Closes the underside of a 2.5 kg floor robot. Datum: robot centre at floor, y rearward, z up; x values apply both sides. Underside at z 11. It meets the chassis plate at z 20 and eight bosses for 2.2 mm screws, ending at z 15, at (70, 24), (70, −26), (72, −78), (50, −92).

Leave open: wheels, x 84.4–106 for y −65.4 to −38.6, and everything outboard of 84.4 from there to y 35; caster bore 34.4 at (0, −108); brush bores 26 at (89, −89); charging cups 17 × 19.6 at (30, −99); battery bay 84 × 39 at (0, −64.5), with a flush door 88 × 43 × 2 and 11 wide ears round (50, −64.5), whose 9.4 mm screw posts pass through the cover to chassis bosses at z 15.6; suction mouth 83.8 × 21.8 at (0, −18), held by 2.9 mm screws at (48, −18).

Stay within radius 129 and y 45. It must ride onto a 15 mm sill and may carry the whole 25 N. 100,000 a year.

The cover is a shallow bowl full of openings, so I mould it in ABS with a 3 mm wall. Its edge slopes from radius 114 at the underside to 128 near the plate, which leads it over obstacles.

Two skids, 2.4 mm thick, stand at x ±19.6, just outside the caster bore. They slope down at 43° to z 5.5, so a 15 mm sill meets them first and lifts the nose by 9.5 mm.

The door's recess is 2 mm deep and would leave only 1 mm of wall. A raised frame inside brings that back to 2 mm. The mouth's screws bite into 6 mm bosses.

The eight cover screws sit in cups, with their heads sunk above the underside. Their holes are 2.8 mm for a 2.2 mm screw, because hole positions in two large mouldings never agree exactly.

The part in build123d (millimetres):

```python
"""Bottom cover."""

import math
from build123d import *

WALL = 3
MEDIUM = 2.4
DRAFT = 1
RIB_DRAFT = 0.6
SHUT = 3.5  # the lean of edges at which the halves of a mould shut on each other
BIG_BOSS = 6
BIG_PILOT = 2.3
SMALL_LOOSE = 2.8
SIDES = (1, -1)  # left, right
BELLY_Z, PLATE_Z = 11, 20  # undersides of the cover and of the chassis plate
FLOOR = BELLY_Z + WALL
BELLY_R, RAMP_R, BELLY_Y = 114, 128, 42
SKID_X, SKID_Z = 19.6, 5.5  # beside the caster: they lift the nose onto a step
COVER_SCREWS, COVER_SEAT = [(70, 24), (70, -26), (72, -78), (50, -92)], 13
WHEEL_D = 65
AXLE_Z = WHEEL_D / 2
WELL = [(84.4, -65.4), (106, -65.4), (106, -38.6), (125.5, -38.6), (125.5, 35), (84.4, 35)]
BRUSH_AT = (89, -89)
CASTER_Y = -108
BAY_Y, BAY_L, BAY_W, BAY_Z, DOOR_X, DOOR_SEAT = -64.5, 84, 39, 51.5, 50, 15.6
CONTACT_AT = (30, -99)
CONTACT_L = 15
CONTACT_W = 14
MOUTH_Y = -18
MOUTH_L = 80
MOUTH_W = 18
MOUTH_SCREW = 48


def both(*points):
    return [(side * x, y) for x, y in points for side in SIDES]


def lean(height, angle=DRAFT):
    return height * math.tan(math.radians(angle))


def rect(x0, x1, y0, y1, r=0):
    with BuildSketch() as outline:
        with Locations(((x0 + x1) / 2, (y0 + y1) / 2)):
            RectangleRounded(abs(x1 - x0), abs(y1 - y0), r) if r else Rectangle(abs(x1 - x0), abs(y1 - y0))
    return outline.sketch


def oblong(length, width, r=0, x=0, y=0):
    return rect(x - length / 2, x + length / 2, y - width / 2, y + width / 2, r)


def discs(points, d):
    with BuildSketch() as outline:
        with Locations(*points):
            Circle(d / 2)
    return outline.sketch


def poly(points, r=0):
    turning = sum(a[0] * b[1] - a[1] * b[0] for a, b in zip(points, [*points[1:], points[0]]))
    with BuildSketch() as outline:
        Polygon(*(points if turning > 0 else points[::-1]), align=None)
        if r:
            fillet(outline.vertices(), r)
    return outline.sketch


def paired(outline):
    return [outline, outline.mirror(Plane.YZ)]


def drafted(outline, z0, z1, angle=DRAFT):
    """Solids that have this outline at z0 and narrow toward z1."""
    solids = []
    for face in [f for part in (outline if isinstance(outline, list) else [outline]) for f in part.faces()]:
        solid = Solid.extrude(face.moved(Location((0, 0, z0))), Vector(0, 0, z1 - z0))
        if angle:
            solid = solid.draft([f for f in solid.faces() if abs(f.normal_at().Z) < 0.5], Plane((0, 0, z0), z_dir=(0, 0, z1 - z0)), angle)
        solids.append(solid)
    return solids


def rounded(outline, z0, z1, angle, r):
    """The same, with their edges at z1 rounded."""
    return [solid.fillet(r, solid.edges().filter_by_position(Axis.Z, z1 - 0.01, z1 + 0.01)) for solid in drafted(outline, z0, z1, angle)]


def pad(outline, z0, z1, angle=0):
    add(drafted(outline, z0, z1, angle))


def pocket(outline, z0, z1, angle=0):
    add(drafted(outline, z0, z1, angle), mode=Mode.SUBTRACT)


def boss(points, d, root, tip, angle=RIB_DRAFT):
    """Round posts, d across at their tip."""
    pad(discs(points, d), tip, root, -angle)


def hole(points, d, mouth, end, angle=0):
    """Round holes, d across at their end."""
    pocket(discs(points, d), end, mouth, -angle)


def ring(profile, sweep=360, middle=0):
    """A profile of radius and height, swept about z symmetrically to this bearing."""
    face = Plane.XZ * (poly(profile) if isinstance(profile, list) else profile).face()
    return Solid.revolve(face, sweep, Axis.Z).rotate(Axis.Z, middle - 90 - sweep / 2)


def across(profile, x0, x1):
    """A profile of y and z, drawn along x."""
    face = Plane.YZ.offset(x0) * (poly(profile) if isinstance(profile, list) else profile).face()
    return Solid.extrude(face, Vector(x1 - x0, 0, 0))


def fin(profile, x, thickness):
    """A rib with a profile of y and z, which thins downward."""
    ys, zs = zip(*profile)
    return across(profile, x - thickness, x + thickness) & drafted(rect(x - thickness / 2, x + thickness / 2, min(ys) - 1, max(ys) + 1), max(zs), min(zs) - 1, RIB_DRAFT)[0]


def belly(inset):
    """The bowl under the chassis plate, or with an inset the room in it."""
    z0, z1, less = BELLY_Z + inset, PLATE_Z + inset, inset / 4
    bowl = ring([(0, z0), (BELLY_R - less, z0), (RAMP_R - less, z1 - 1), (RAMP_R - less, z1), (0, z1)])
    return bowl & across([(-RAMP_R - 1, z0), (BELLY_Y - inset - lean(z1 - z0, SHUT if inset else 1.5), z0), (BELLY_Y - inset, z1), (-RAMP_R - 1, z1)], -RAMP_R - 1, RAMP_R + 1)


def wheel_well(more=0):
    ways = [(-1, -1), (1, -1), (1, -1), (1, -1), (1, 1), (-1, 1)]
    return poly([(x + i * more, y + j * more) for (x, y), (i, j) in zip(WELL, ways)], 2 + more / 2)


def wheel_wells():
    return drafted(paired(wheel_well()), AXLE_Z, BELLY_Z - 1, -DRAFT)


def bay_room():
    return rounded(oblong(BAY_L, BAY_W, 3, y=BAY_Y), BELLY_Z, BAY_Z, RIB_DRAFT, 1)


def door_outline(more=0):
    with BuildSketch() as outline:
        add(oblong(BAY_L + 4 + 2 * more, BAY_W + 4 + 2 * more, 4 + more, y=BAY_Y))
        with Locations((0, BAY_Y)):
            SlotCenterToCenter(2 * DOOR_X, 11 + 2 * more)
    return outline.sketch


def plate_cup(more, x, y):
    return oblong(CONTACT_L + 2 + 2 * more, CONTACT_W + 5.6 + 2 * more, 2.6 + more, x, y)


screws, mouth_screws = both(*COVER_SCREWS), both((MOUTH_SCREW, MOUTH_Y))
with BuildPart() as cover:
    add(belly(0))
    add(belly(WALL), mode=Mode.SUBTRACT)
    add([*wheel_wells(), *drafted(paired(rect(WELL[1][0] - 5, RAMP_R + 2, WELL[2][1], BELLY_Y + 1)), PLATE_Z, BELLY_Z, -DRAFT)], mode=Mode.SUBTRACT)
    skid = [(-125.3, PLATE_Z - 1), (CASTER_Y - 3, SKID_Z), (CASTER_Y + 4, SKID_Z), (CASTER_Y + 18, BELLY_Z + 1), (-112, BELLY_Z + 1.5)]
    add([fin(skid, side * SKID_X, MEDIUM) for side in SIDES])
    hole([(0, CASTER_Y)], 34.4, BELLY_Z, PLATE_Z, DRAFT)
    hole(both(BRUSH_AT), 26.2, BELLY_Z, PLATE_Z, DRAFT)

    # frame of the battery door
    pad(door_outline(MEDIUM), FLOOR, DOOR_SEAT - 0.6)
    add(bay_room(), mode=Mode.SUBTRACT)
    pocket(door_outline(0.2), BELLY_Z, BELLY_Z + 2)
    pocket(oblong(8, 1.4, 0, y=BAY_Y + BAY_W / 2 + 2), BELLY_Z, BELLY_Z + 2)  # clears the vestige of the door's gate
    hole(both((DOOR_X, BAY_Y)), 9.8, BELLY_Z, DOOR_SEAT)

    # seat of the mouth, windows for the charging plates, screw cups
    pocket(oblong(MOUTH_L + 4.4, MOUTH_W + 4.2, 5, y=MOUTH_Y), BELLY_Z, FLOOR)
    pocket(oblong(MOUTH_L + 6, MOUTH_W + 5.8, 5.8, y=MOUTH_Y), BELLY_Z, BELLY_Z + 1, 45)
    boss(mouth_screws, BIG_BOSS, FLOOR, PLATE_Z)
    hole(mouth_screws, BIG_PILOT, BELLY_Z, PLATE_Z)
    pocket([plate_cup(0.3, x, y) for x, y in both(CONTACT_AT)], BELLY_Z, DOOR_SEAT)
    boss(screws, 8, FLOOR, COVER_SEAT + 2)
    hole(screws, 5, BELLY_Z, COVER_SEAT)
    hole(screws, SMALL_LOOSE, COVER_SEAT, COVER_SEAT + 2)

result = cover.part
```
